- Carries a furnace's crucible and its balance up and down; 20 a year.
- Datum: midway between two upright 25 mm guide bars, which stand 80 mm left and right of it.
- The bars are free over 180 mm of height; the slide must travel 100 mm. Dry bushes, 32 mm outside and 25 mm long, run on them.
- A lifting screw stands at the datum. Its nut enters from below: barrel 30 mm, flange 56 mm with four 5.5 mm holes on a 44 mm circle.
- The balance box stands in front, its back 59 mm from the bars' plane. M6 threads in its underside lie 88 mm left and 2 mm right, 72 and 108 mm forward. Its height can follow the slide.
- Load: an estimated 400 N, 104 mm forward.
- The crucible, about 540 mm above the box's seat, must stay in line within 0.5 mm. The box needs sideways adjustment.

Everything hangs 104 mm in front of the guides, so tilt decides the shape. The guide block takes all the height that the travel leaves: 180 - 100 = 80 mm. A bush at each end puts their centres 55 mm apart. Each then carries 400 x 104 / 55 / 2 = 380 N.

The arm under the balance box is 20 mm thick and 122 mm wide. Its bending tilts the load by 400 x 76² / (2 x 210,000 x 81,300) = 0.00007, or 0.04 mm at the crucible. At 10 mm thick it would be eight times that, 0.3 mm, which is most of the 0.5 mm allowed.

I mill it in one piece from S235 and bore both bush seats in one set-up, so they are parallel. The screw's nut gets a 30.5 mm bore: with 0.25 mm all round, its barrel doesn't act as a third guide. The box's four holes are 7 mm for M6 screws, so it can be shifted 0.5 mm each way.

CAD program (build123d, mm):

```python
"""Lift slide."""

from math import cos, radians, sin, tan
from build123d import *

RIGHT = Vector(1, 0, 0)
UP = Vector(0, 0, 1)
ORIGIN = (0, 0, 0)


def grid(us, vs):
    return [(u, v) for u in us for v in vs]


def polar(r, angle):
    return r * cos(radians(angle)), r * sin(radians(angle))


def bolt_circle(d, count, start=0.0):
    return [polar(d / 2, start + 360 * k / count) for k in range(count)]


def about(middle, half):
    return middle - half, middle + half


def level(points, z):
    return [(x, y, z) for x, y in points]


CLEAR = {4: 4.5, 5: 5.5, 6: 6.6, 8: 9, 10: 11, 12: 13.5, 16: 17.5}
PITCH = {3: 0.5, 4: 0.7, 5: 0.8, 6: 1, 8: 1.25, 10: 1.5, 12: 1.75, 16: 2, 20: 2.5}
DRILL_POINT = tan(radians(20))
BUSH_D = 32
JACK_Y = 104
SLIDE_H = 80
BARS = grid(about(0, 80), (0,))
JACK_NUT_BORE, JACK_NUT_SCREWS = 30.5, bolt_circle(44, 4, 45)
CELL_ARM_T = 20
BOX_X = -68
BOX_SCREWS = grid((-20, 70), (-4, 32))
STANDING = (Align.CENTER, Align.CENTER, Align.MIN)
CUT = Mode.SUBTRACT


def on(point, along=UP, across=None):
    """A place whose z points along, and whose x points across."""
    along = Vector(along).normalized()
    return Location(Plane(point, x_dir=across or (UP.cross(along) if abs(along.Z) < 0.999 else RIGHT), z_dir=along))


def block(xs, ys, zs, r=0.0, mode=Mode.ADD):
    """A box between the given limits, its upright edges rounded by r."""
    with BuildSketch(Plane.XY.offset(zs[0])) as plan:
        with Locations((sum(xs) / 2, sum(ys) / 2)):
            Rectangle(abs(xs[1] - xs[0]), abs(ys[1] - ys[0]))
        if r:
            fillet(plan.vertices(), r)
    extrude(plan.sketch, zs[1] - zs[0], dir=UP, mode=mode)


def slab(size, zs, r=0.0, mode=Mode.ADD, at=(0, 0)):
    block(about(at[0], size[0] / 2), about(at[1], size[1] / 2), zs, r, mode)


def prism(points, span, plane=Plane.XY, r=0.0, mode=Mode.ADD):
    """A third number on a point is that corner's own radius."""
    with BuildSketch(plane.offset(span[0])) as outline:
        Polygon(*[point[:2] for point in points], align=None)
        for x, y, radius, *_ in [(*point, r) for point in points]:
            if radius:
                fillet(outline.vertices().sort_by_distance((x, y, 0))[0], radius)
    extrude(outline.sketch, span[1] - span[0], dir=plane.z_dir, mode=mode)


def boss(d, length, points=(ORIGIN,), along=UP, mode=Mode.ADD):
    with Locations(*[on(p, along) for p in points]):
        Cylinder(d / 2, length, align=STANDING, mode=mode)


def drill(d, depth, points=(ORIGIN,), along=UP):
    boss(d, depth, points, along, CUT)


def blind(d, depth, points=(ORIGIN,), along=UP):
    """A hole that ends in the drill's point."""
    drill(d, depth, points, along)
    with Locations(*[on(p, along) * Pos(0, 0, depth) for p in points]):
        Cone(d / 2, 0, DRILL_POINT * d / 2, align=STANDING, mode=CUT)


def thread_of(size):
    """Diameter and pitch; a plain number is a coarse metric thread."""
    return size if isinstance(size, tuple) else (size, PITCH[size])


def core_of(size):
    d, pitch = thread_of(size)
    return round(d - pitch + 0.01, 1) if d < 14 else round(2 * (d - pitch)) / 2


def tap_hole(size, depth, points=(ORIGIN,), along=UP, drilled=None):
    """A blind tapped hole; its core runs three pitches further, or as far as drilled."""
    d, pitch = thread_of(size)
    blind(core_of(size), drilled or depth + 3 * pitch, points, along)
    drill(d, depth, points, along)


x, y, right, front = 106, 28, 16, -14 - JACK_Y
with BuildPart() as slide:
    prism([(x, y), (-x, y), (-x, front), (right, front), (right, -y), (x, -y)], (0, CELL_ARM_T), r=11)
    slab((2 * x, 2 * y), (CELL_ARM_T, SLIDE_H), 11)
    drill(BUSH_D, SLIDE_H, level(BARS, 0))
    drill(JACK_NUT_BORE, SLIDE_H)
    tap_hole(5, 12, level(JACK_NUT_SCREWS, 0))
    drill(CLEAR[6] + 0.4, CELL_ARM_T, [(BOX_X + u, v - JACK_Y, 0) for u, v in BOX_SCREWS])  # with play for setting the box in line

result = slide.part
```
